Two leak-test stations each need a rod that brings up to 35 kV at 3 mA close to a passing vial. One pattern should serve both. Heights are from the track that the vials stand on.

- Station one: the tip ends at 52 mm, over the cap. The rod screws into an M6 thread in a plastic arm, from 78 to 105 mm, and an M6 nut locks it on top.
- Station two: the tip ends at 4 mm, beside the glass. The rod passes a 6.2 mm slot in an arm, from 64 to 91 mm, between two M6 nuts; the lower one is sunk in the arm, from 66 to 71 mm. An insulating sleeve with an M6 thread covers it from 33 to 64 mm.
- A cable connects above the upper nut, which is 5.2 mm high, and needs at least 12 mm of rod.
- The rod is put in from above, when the arms, the lower nut and the sleeve are in place.
- The tip must not spray discharge sideways.
- Sparks and ozone act on it constantly.
- 40 a year.

Station two sets the length. From the tip at 4 mm to the top of the upper nut at 96 is 92 mm, and the cable needs 12 more. A rod of 106 mm leaves it 14. In station one the same rod ends at 158 mm, with ample room above its nut.

It is 6 mm bright bar of 304 stainless, sawn to length and turned at the tip; it conducts, and ozone doesn't rust it.

An M6 thread is cut on all but the lowest 30 mm. In station one it begins at 82 mm, and 23 mm of it hold in the arm; in station two it begins at 34, which is 1 mm inside the sleeve. A plain tip of only 24 mm would leave 5 mm of thread bare below the sleeve. The tip stays plain and polished, because the crests of a thread are sharp edges where discharge starts. Its end is rounded to a radius of 2.4 mm, since a 0.5 mm chamfer would leave two more such edges. The long thread also lets the tip be set to its spark gap.

The tip is turned to 4.8 mm, because it goes in from above through M6 threads: the arm's in station one, and those of the lower nut and the sleeve in station two. Their bore is about 5 mm, which a 6 mm tip can't pass. The slot takes up the 0.6 mm by which the thinner tip stands further from the glass, except with containers 10 mm across, which already need its whole travel: there the gap grows from 3 mm to about 3.6.

CAD program (build123d, mm):

```python
"""Inspection electrode, upright. z = 0 is its tip, which stands 52 mm above the track in station one and 4 mm in station two."""

from build123d import *

LEAD = 0.5  # lead-in chamfer
ELECTRODE_D = 6
ELECTRODE_L = 106
ELECTRODE_TIP = (4.8, 30)  # diameter and length; it passes M6 threads from above, and the rod over it is threaded M6


def profile(*steps):
    """Half the section of a turned piece, from corners (diameter, z) or (diameter, z, chamfer)."""
    spots, points = [Vector(s[0] / 2, 0, s[1]) for s in steps], []
    for k, corner in enumerate(spots):
        if len(steps[k]) == 3:
            points += [corner + (other - corner).normalized() * steps[k][2] for other in (spots[k - 1], spots[(k + 1) % len(spots)])]
        else:
            points.append(corner)
    return Face(Wire.make_polygon(points))


d = ELECTRODE_D
length = ELECTRODE_L
tip_d, tip_l = ELECTRODE_TIP
r = tip_d / 2

with BuildPart() as piece:
    revolve(profile((0, r), (tip_d, r), (tip_d, tip_l), (d, tip_l, LEAD), (d, length, LEAD), (0, length)), Axis.Z)
    with Locations((0, 0, r)):
        Sphere(r)  # the round end, polished like the tip, has no edge where discharge could start

result = piece.part
```
